- The block of a 1.5 kW laser welding head that holds its optics in line. Datum: centre of the back face, z along the outgoing beam.
- Turning mirror: a copper cylinder of 40 mm that enters from the back, with its 45° face centred at z 72. It is screwed and pinned to a back plate, which also closes the block.
- Collimator: enters from the side, square to z, at z 72; 30 mm pilot, 15.7 mm long; 54 mm flange with four M4 on 45 mm. Beam way 20 mm. Its lens lies 14.4 mm deep, on an O-ring of 21 x 2 mm that rests on the seat's floor.
- Lens barrel: on the front; 48 mm pilot, 2.7 mm long; 76 mm flange with six M4 on 64 mm. Beam way 32 mm. Its lens lies 1.4 mm deep, on an O-ring of 33 x 2 mm that rests on the seat's floor.
- The beam between collimator and lens is parallel, so their distance is free.
- No water cooling. Dust must stay out.
- 300 a year.

Three optical parts meet at right angles, so their seats are bored into one solid block and need no adjustment between pieces. An 80 mm square section takes the barrel's 76 mm flange and gives the collimator a flat side to sit on. The block is 138 mm long.

The mirror's bore is 40 mm and 94 deep. The 32 mm beam way from the front breaks into it. The side bore is 30 mm for 16 mm of depth, then 20 mm until it opens into the mirror's bore.

Both pilots end 0.3 mm short of their floors, so collimator and barrel seat on their flanges alone. The floors, 16 and 3 mm deep, leave each lens's O-ring 1.6 mm: its 2 mm cord is squeezed by a fifth, which holds the lens and keeps dust out.

The back plate is held by four M5 screws. Two 5 mm dowels, 64 mm apart, set its angle, and with it the mirror's. One stands at x 0, y -32, the other at x 4, y 32. With both at x 0, dowels and screws would also let the plate go on half a turn round, with the mirror's back to the collimator; the beam would then strike the copper's side and could be thrown back toward the fibre. Now the holes of a plate turned round miss the dowels by 4 mm, and it can't seat. The plate's designer is asked to move its dowel hole at y 32 by the same 4 mm, from x 0 to x 4.

If the mirror absorbs 1% of the beam, that is 15 W; thick 6061 walls lead it to the outside. The block is milled from square bar.

CAD program (OpenSCAD, mm):

```openscad
// Head body.

$fn = 96;

LEAD_IN = 0.5;  // chamfer of seats, pilots and turned edges
DRILL_POINT = 140;
THREAD_PITCH = [[3, 0.5], [4, 0.7], [5, 0.8], [6, 1], [8, 1.25], [10, 1.5], [12, 1.75]];
TAP_DRILL = [[3, 2.5], [4, 3.3], [5, 4.2], [6, 5], [8, 6.8], [10, 8.5], [12, 10.2]];

BODY_SIDE = 80;
BODY_LONG = 138;
BODY_CORNER = 5;
MIRROR_D = 40;
MIRROR_AT = 72;
BODY_BOLTS = corners(30, 30);
BODY_PINS = [[0, 32], [4, -32]];  // one stands aside, so that the back plate and its mirror go on one way round only; v is -y
BARREL_PILOT = 48;
BARREL_IN = 3;
BARREL_BOLTS = ring(64, 6, 30);
COLLIMATOR_BOLTS = ring(45, 4, 45);
COLLIMATOR_PILOT = 30;
COLLIMATOR_IN = 16;

eps = 0.01;

function ring(d, count, start = 0) =
    [for (k = [0 : count - 1]) d / 2 * [cos(start + 360 * k / count), sin(start + 360 * k / count)]];

function corners(u, v) = [[u, v], [-u, v], [-u, -v], [u, -v]];

module down() {
    rotate([180, 0, 0]) children();
}

module near(x, y, z) {
    translate([x, y, z]) rotate([90, 0, 0]) children();
}

// A pilot bore with a lead-in, and a plain bore under it; both depths are from the face.
module seat(pilot, deep, bore = 0, bore_deep = 0) {
    rotate_extrude()
        polygon([
            [0, eps], [pilot / 2 + LEAD_IN, eps], [pilot / 2 + LEAD_IN, 0],
            [pilot / 2, -LEAD_IN], [pilot / 2, -deep], [0, -deep]
        ]);
    if (bore > 0)
        translate([0, 0, -bore_deep]) cylinder(d = bore, h = bore_deep - deep / 2);
}

// Tapped holes for screws that clamp grip of metal.
module tapped(spots, d, length, grip) {
    pitch = lookup(d, THREAD_PITCH);
    r = lookup(d, TAP_DRILL) / 2;
    thread = length - grip + 2 * pitch;
    depth = thread + 2.5 * pitch;
    for (spot = spots)
        translate(spot)
            rotate_extrude()
                polygon([
                    [0, 0.5], [d / 2, 0.5], [d / 2, -thread], [r, -thread],
                    [r, -depth], [0, -depth - r / tan(DRILL_POINT / 2)]
                ]);
}

// Holes for dowels that stand half their length in the face.
module reamed(spots, d, length) {
    depth = length / 2 + 2;
    for (spot = spots)
        translate(spot)
            rotate_extrude()
                polygon([
                    [0, 0.5], [d / 2, 0.5], [d / 2, -depth],
                    [0, -depth - d / 2 / tan(DRILL_POINT / 2)]
                ]);
}

difference() {
    linear_extrude(BODY_LONG)
        offset(r = BODY_CORNER)
            square(BODY_SIDE - 2 * BODY_CORNER, center = true);

    down() {
        seat(MIRROR_D, MIRROR_AT + 22);
        tapped(BODY_BOLTS, d = 5, length = 16, grip = 4.5);
        reamed(BODY_PINS, d = 5, length = 12);
    }

    translate([0, 0, BODY_LONG]) {
        seat(BARREL_PILOT, BARREL_IN, 32, BODY_LONG - MIRROR_AT - 20);
        tapped(BARREL_BOLTS, d = 4, length = 20, grip = 10);
    }

    near(0, -BODY_SIDE / 2, MIRROR_AT) {
        seat(COLLIMATOR_PILOT, COLLIMATOR_IN, 20, 26);
        tapped(COLLIMATOR_BOLTS, d = 4, length = 40, grip = 33);
    }
}
```
